- A cover for the long side of a pallet shuttle; it keeps splinters off wheels, sensors and drive chains.
- Datum: x outward from the shuttle's centreline, y from its middle, z above the rail.
- Side wall: top edge at z 118, x 449 to 469, with M8 threads at x 459, y ±326. They also serve for lifting eyes.
- Wheels: 106 mm, axes at y ±165.1 and ±279.4, z 53, from x 493 to 527. They must come off with the cover on.
- Chains run inboard of the wall, from x 393 to 434.
- Support blocks, 48 mm wide, rise through the cover's level from x 403 to 439 at y 0 and ±279.4. The end walls, at y ±317 to ±337, rise through it too, as far out as x 439. A moving rib passes at x 401.5.
- Two sensors, 12 x 36 mm, look up at x 488, y ±70. One looks out at y 0, z 97.5, its face at x 515.
- Limits: rail web at x 533, corner blocks at y ±373.
- 400 a year.

The wall's upper edge is the only support, so the cover is a deck lying on it at z 120 with skirts folded down outside. It is 2 mm DC01, laser-cut and folded, 744 mm long. Its outer face at x 526 leaves 7 mm to the rail web.

The wheel openings have 55 mm end radii and reach z 108, which lets a 106 mm wheel draw out. Between the inner wheels the skirt is set back to x 518 with slanted wings, which end about 2.5 mm from the treads.

Inboard, a tongue runs to x 403, 1.5 mm short of the moving rib, and covers all but the inner 10 mm of the chains' width. It is cut out around the support blocks with 2 mm at each side, and ends at y ±314, 3 mm short of the end walls. Two 10 x 52 mm slots serve the upward sensors, and a 25 x 10 mm window the outward one.

Two 9 mm holes take M8 screws into the lifting threads, so no other fastening is needed. Hands meet these edges, so they are broken by 0.3 mm before powder coating.

The model, in build123d:

```python
"""Side cover."""

from build123d import *

PLATE = 20
SHEET = 2
BEND_R = 2
EDGE_BREAK = 0.3  # cut edges that a hand meets are brushed
CLEAR = {3: 3.4, 4: 4.5, 5: 5.5, 6: 6.6, 8: 9, 10: 11, 14: 16}
WHEEL_D = 106
CHAIN_PITCH = 12.7
LANE_PITCHES = 13
LINK_PITCHES = 9
LANE_Z = WHEEL_D / 2
LANE_OUTER = (LANE_PITCHES + LINK_PITCHES) * CHAIN_PITCH
SIDE_IN = 449
SIDE_MID = SIDE_IN + PLATE / 2
FASCIA_LOW = 35
WINDOW = (25, 10)
DECK_IN, DECK_OUT, DECK_Y, DECK_Z, DECK_BEVEL, DECK_SCREW_Y = 442, 526, 372, 120, 6, 326
EYEBOLT = (8, 16)  # thread and its depth in the side wall: the cover's screws blank two threads for lifting eyes DIN 580
BAY_X, BAY_Y, WING_Y, WING_TOP = 518, 88, 109, 106  # the set-back middle of a side cover
DECK_SLOT_X, DECK_SLOT_Y, DECK_SLOT = 488, 70, (10, 52)
TONGUE_X, TONGUE_Y = 403, 314  # inboard of the wall the deck goes on over the chains
PIN_Y = LANE_OUTER
REST_W = 48
SIDE_SHELF_Z = 92
CELL = (31, 20, 11)


def both(values):
    return [s * v for v in values for s in (-1, 1)]


def facing(origin, normal, across=None):
    """A plane, or with .location a place, whose z is the normal."""
    return Plane(origin, x_dir=across or ((1, 0, 0) if abs(normal[2]) > 0.5 else (0, 0, 1)), z_dir=normal)


def outline(corners, plane=Plane.XY):
    """A closed sketch through (x, y) or (x, y, radius)."""
    with BuildSketch(plane) as sketch:
        Polygon(*[c[:2] for c in corners], align=None)
        for x, y, radius in (c for c in corners if len(c) > 2):
            fillet(sketch.vertices().sort_by_distance((x, y, 0))[0], radius)
    return sketch.sketch


def folded(corners, plane, t=SHEET):
    """The section of a bent strip: one face runs through the corners, the metal lies to its left."""
    points = [Vector(*c) for c in corners]
    ways = [(b - a).normalized() for a, b in zip(points, points[1:])]
    face, back = [], []
    for p, a, b in zip(points, [ways[0], *ways], [*ways, ways[-1]]):
        q = p + Vector(-a.Y - b.Y, a.X + b.X) * (t / (1 + a.dot(b)))
        radii = [()] * 2 if a == b else [(BEND_R + t,), (BEND_R,)][:: 1 if a.cross(b).Z > 0 else -1]
        face.append((p.X, p.Y, *radii[0]))
        back.append((q.X, q.Y, *radii[1]))
    return outline(face + back[::-1], plane)


def block(x0, x1, y0, y1, z0, z1, mode=Mode.ADD):
    with Locations(((x0 + x1) / 2, (y0 + y1) / 2, (z0 + z1) / 2)):
        Box(abs(x1 - x0), abs(y1 - y0), abs(z1 - z0), mode=mode)


def drill(spots, normal, d, depth):
    """Holes from points on a face whose outward normal is given."""
    with Locations(*[facing(p, normal).location for p in spots]):
        Cylinder(d / 2, depth, align=(Align.CENTER, Align.CENTER, Align.MAX), mode=Mode.SUBTRACT)


def brush(cover):
    """Breaks the cut edges round both faces of a folded sheet."""
    is_skin = lambda face: not any(cover.is_inside(p - face.normal_at(p) * (SHEET + EDGE_BREAK), 1e-3) for p in (edge @ 0.5 for edge in face.edges()))
    rims = [edge for face in cover.faces().filter_by(is_skin) for edge in face.edges()]
    chamfer([edge for edge in rims if rims.count(edge) == 1], EDGE_BREAK)


UP = (0, 0, 1)
DOWN = (0, 0, -1)
brushed = True

# Open reliefs lie between the skirts and the wings of the set-back middle
edge = lambda x: [(x, FASCIA_LOW), (x, DECK_Z - DECK_BEVEL), (x - DECK_BEVEL, DECK_Z), (DECK_IN, DECK_Z)]
bay, start, arch = BAY_Y - 4, WING_Y + 4, WHEEL_D / 2 + 2
with BuildPart() as cover:
    extrude(folded(edge(DECK_OUT), Plane.XZ), DECK_Y, both=True)
    block(DECK_IN, DECK_OUT, -start, start, 0, DECK_Z, Mode.SUBTRACT)
    end, top = LANE_OUTER + arch, LANE_Z + arch
    extrude(outline([(-end, 0), (end, 0), (end, top, arch), (-end, top, arch)], Plane.YZ.offset(DECK_OUT)), SHEET, both=True, mode=Mode.SUBTRACT)
    ramp = [(DECK_IN, start), (DECK_OUT - DECK_BEVEL - 3, start), (BAY_X - DECK_BEVEL - 3, bay + 3), (BAY_X - DECK_BEVEL - 3, bay)]
    extrude(outline(ramp + [(x, -y) for x, y in ramp[::-1]], Plane.XY.offset(DECK_Z)), SHEET, dir=DOWN)
    extrude(folded(edge(BAY_X), Plane.XZ), bay, both=True)
    extrude(folded([(DECK_OUT - 1, -WING_Y), (BAY_X, -BAY_Y), (BAY_X, BAY_Y), (DECK_OUT - 1, WING_Y)], Plane.XY.offset(FASCIA_LOW)), WING_TOP - FASCIA_LOW, dir=UP)
    block(TONGUE_X, DECK_IN, -TONGUE_Y, TONGUE_Y, DECK_Z - SHEET, DECK_Z)
    with BuildSketch(Plane.XY.offset(DECK_Z)):
        with Locations(*[(TONGUE_X, y) for y in (-PIN_Y, 0, PIN_Y)]):
            RectangleRounded(2 * (DECK_IN - TONGUE_X), REST_W + 4, 2)
        with Locations(*[(DECK_SLOT_X, y) for y in both([DECK_SLOT_Y])]):
            RectangleRounded(*DECK_SLOT, 2)
    extrude(amount=-SHEET, mode=Mode.SUBTRACT)
    with BuildSketch(Plane.YZ.offset(BAY_X)):
        with Locations((0, SIDE_SHELF_Z + CELL[2] / 2)):
            RectangleRounded(*WINDOW, 1.5)
    extrude(amount=-SHEET, mode=Mode.SUBTRACT)
    if brushed:
        brush(cover.part)
    drill([(SIDE_MID, y, DECK_Z) for y in both([DECK_SCREW_Y])], UP, CLEAR[EYEBOLT[0]], SHEET)

result = cover.part
```
